Two polyurethane rings cushion the end of a robot's turn, one for each direction. Each needs a support that hangs from the underside of the rotating column; that makes 800 supports a year.

The ring has a 32.2 mm bore, is 56 mm across and 25 mm high, and lies with one end against the column's flat machined underside. The column offers 38 mm of solid iron above that face. A steel lever, as thick as the ring is high, presses on the ring's side with up to 36 kN, centred 12.5 mm below the face. The ring must not creep off when squeezed, and must be replaceable after a crash.

A fixed pin passes close by as the column turns. Keep everything within 30 mm of the ring's axis.

A headed stud does this in one piece: the shank backs the ring from inside, and the head keeps it from creeping down. It is turned from 42CrMo4, toughened, ground and blackened.

The shank is 32.05 mm thick, a press fit in a 32 mm bore and an easy one in the ring. It goes 34 mm into the column, within the 38 mm of iron there. With 36 kN at 12.5 mm from the face the moment is 450 N m. The 14 mm drilling for the thread in the head reaches up to the face, and the stress there is 450,000 / 3,099 = 145 MPa, far below yield.

The head is 44 mm across and 5 mm thick. It covers 6 mm of the ring all round and stays well inside the 30 mm radius that the passing pin leaves. Exactly 25 mm of shank lies between head and column, so the ring is held without being squeezed lengthwise. After a crash the post is pulled out and the ring renewed. The press fit holds with about 50 kN, and the ring fills the gap behind the head, where a puller would grip. So the end of the head has an M16 thread 24 mm deep, for a puller that stands on the column round the ring. Its screw carries 50,000 / 157 = 318 MPa, which grade 8.8 bears. The blind bore would shut in air as the shank is pressed home, so a 5 mm hole runs from the thread on through the shank and lets it out.

CAD program (build123d, mm):

```python
"""Buffer post. z = 0 is the column's underside and z points down: the shank goes into the iron to z = -34, and the head is the lowest part."""

import math
from collections import namedtuple
from build123d import *

# A set of holes stands on a plane whose normal points out of the metal.
Holes = namedtuple("Holes", "plane points d depth kind", defaults=["drilled"])
Turned = namedtuple("Turned", "start outside inside chamfer", defaults=[(), 0.5])
Bearing = namedtuple("Bearing", "bore outside width")


def polar(radius, angle):
    return radius * math.cos(math.radians(angle)), radius * math.sin(math.radians(angle))


PITCH = {3: 0.5, 4: 0.7, 5: 0.8, 6: 1, 8: 1.25, 10: 1.5, 12: 1.75, 16: 2}
LEAD_IN = 0.5
DRILL_POINT, JIG_POINT = 140, 118
TAP_RUN_OUT = 3  # pitches
BACKLASH = 0.025  # off each tooth of a bevel gear
BUFFER_RING = Bearing(32.2, 56, 25)
BUFFER_POST = Turned(-34, ((32.05, BUFFER_RING.width), (44, BUFFER_RING.width + 5)), chamfer=1)
PULLER_THREAD = Holes(Plane.XY.offset(BUFFER_POST.outside[-1][1]), ((0, 0),), 16, 24, "tapped")
POST_VENT = PULLER_THREAD._replace(d=5, depth=BUFFER_POST.outside[-1][1] - BUFFER_POST.start + 1, kind="drilled")  # lets the air out of the blind bore
BEVEL_FACE, BEVEL_ADDENDUM, BEVEL_DEDENDUM, BEVEL_BACK = 7, 1.8, 2.3, 3


def turn(profile, plane=Plane.XY, mode=Mode.ADD, blend=0):
    """Revolves points (diameter, height) about the plane's normal; blend rounds the corners between the two end faces."""
    with BuildSketch(Plane(plane.origin, plane.x_dir, -plane.y_dir)) as half:
        with BuildLine():
            Polyline(*[(d / 2, z) for d, z in profile], close=True)
        make_face()
        if blend:
            fillet([v for v in half.vertices() if any(math.dist((v.X, v.Y), (d / 2, z)) < 0.01 for d, z in profile[2:-2])], blend)
    return revolve(half.sketch.faces(), Axis(plane.origin, plane.z_dir), mode=mode)


def spots(holes, lift=0):
    """The plane of each hole of a set."""
    return [Plane(holes.plane.from_local_coords((x, y, lift)), holes.plane.x_dir, holes.plane.z_dir) for x, y in holes.points]


def pitch(holes):
    return {"tapped": PITCH.get(holes.d), "fine": 1 if holes.d <= 10 else 1.5, "extra fine": 1}.get(holes.kind, 0)


def drill(*sets, point=DRILL_POINT):
    for holes in sets:
        d, deep = holes.d, holes.depth
        shape = [(0, 0), (d, 0), (d, -deep)]
        if pitch(holes):
            d, deep = d - pitch(holes), deep + TAP_RUN_OUT * pitch(holes)
            shape += [(d, -holes.depth), (d, -deep)]
        if holes.kind == "reamed" and point != JIG_POINT:
            d, deep = d - 0.2, deep + 1
            shape += [(d, -holes.depth), (d, -deep)]
        bit = turn([*shape, (0, -deep - d / 2 / math.tan(math.radians(point / 2)))], mode=Mode.PRIVATE).solid()
        add([bit.moved(at.location) for at in spots(holes)], mode=Mode.SUBTRACT)


def stepped(start, steps, chamfer, way=1, least=0.4):
    """Points (diameter, z) of a stepped outside (way 1) or bore (way -1), with the ends and every step over least chamfered."""
    points, z0 = [], start
    for k, (d, z1) in enumerate(steps):
        for z, other, inward in ((z0, k - 1, 1), (z1, k + 1, -1)):
            rise = way * (d - steps[other][0]) if 0 <= other < len(steps) else math.inf
            c = min(chamfer, rise / 5) if d and rise > least else 0
            points += [(d - way * 2 * c, z), (d, z + inward * c)][::inward] if c else [(d, z)]
        z0 = z1
    return points


def profiles(piece, bevel=None):
    """The outside and the bore of a turned piece; a bevel gear's blank ends in its head."""
    outside, inside = stepped(piece.start, piece.outside, piece.chamfer), piece.inside or ((0, 0),)
    if bevel:
        r, toe, a = bevel.module * bevel.count / 2, bevel_toe(bevel), BEVEL_ADDENDUM / math.sqrt(2)
        outside = outside[:-2] + [(piece.outside[-1][0], -r - BEVEL_BACK), (2 * (r - BEVEL_BACK), -r - BEVEL_BACK), (2 * (r + a), a - r), (2 * toe * (r + a), toe * (a - r))]
        recess, floor = bevel_recess(bevel)
        return outside, stepped(piece.start, (*inside[:-1], (inside[-1][0], floor)), piece.chamfer, -1, 6) + [(recess, floor), (recess, outside[-1][1])]
    return outside, stepped(piece.start, (*inside[:-1], (inside[-1][0], outside[-1][1])), min(piece.chamfer, LEAD_IN), -1)


def lathe(piece, bevel=None):
    outside, inside = profiles(piece, bevel)
    turn(outside + inside[::-1])


def half_tooth(module, count, r, thinned):
    """Half the angle, in degrees, of a 20 degree involute tooth at radius r."""
    pitch_r, involute = module * count / 2, lambda a: math.tan(a) - a
    base_r = pitch_r * math.cos(math.radians(20))
    return math.degrees((math.pi * module / 2 - thinned) / (2 * pitch_r) + involute(math.radians(20)) - involute(math.acos(min(base_r / r, 1))))


def bevel_toe(teeth):
    """The teeth's size at their small end, as a share of that at the large end."""
    return 1 - BEVEL_FACE * math.sqrt(2) / (teeth.module * teeth.count)


def bevel_flank(teeth, height, side):
    """A point of the flank of the gap on +x, at the large end, so far over the pitch cone."""
    m, n = teeth.module, teeth.count * math.sqrt(2)
    u, v = polar(m * n / 2 + height, side * (180 / n - half_tooth(m, n, m * n / 2 + height, BACKLASH)))
    return Vector(u / math.sqrt(2), v, u / math.sqrt(2) - m * teeth.count)


def bevel_recess(teeth):
    """Diameter and z of the hollow inside the small ends of the teeth."""
    root = bevel_flank(teeth, -BEVEL_DEDENDUM, 0) * bevel_toe(teeth)
    return round(2 * root.X + 0.5), round(root.Z - 0.8)


def turned(piece, *holes):
    with BuildPart() as part:
        lathe(piece)
        drill(*holes)
    return part.part


result = turned(BUFFER_POST, PULLER_THREAD, POST_VENT)
```
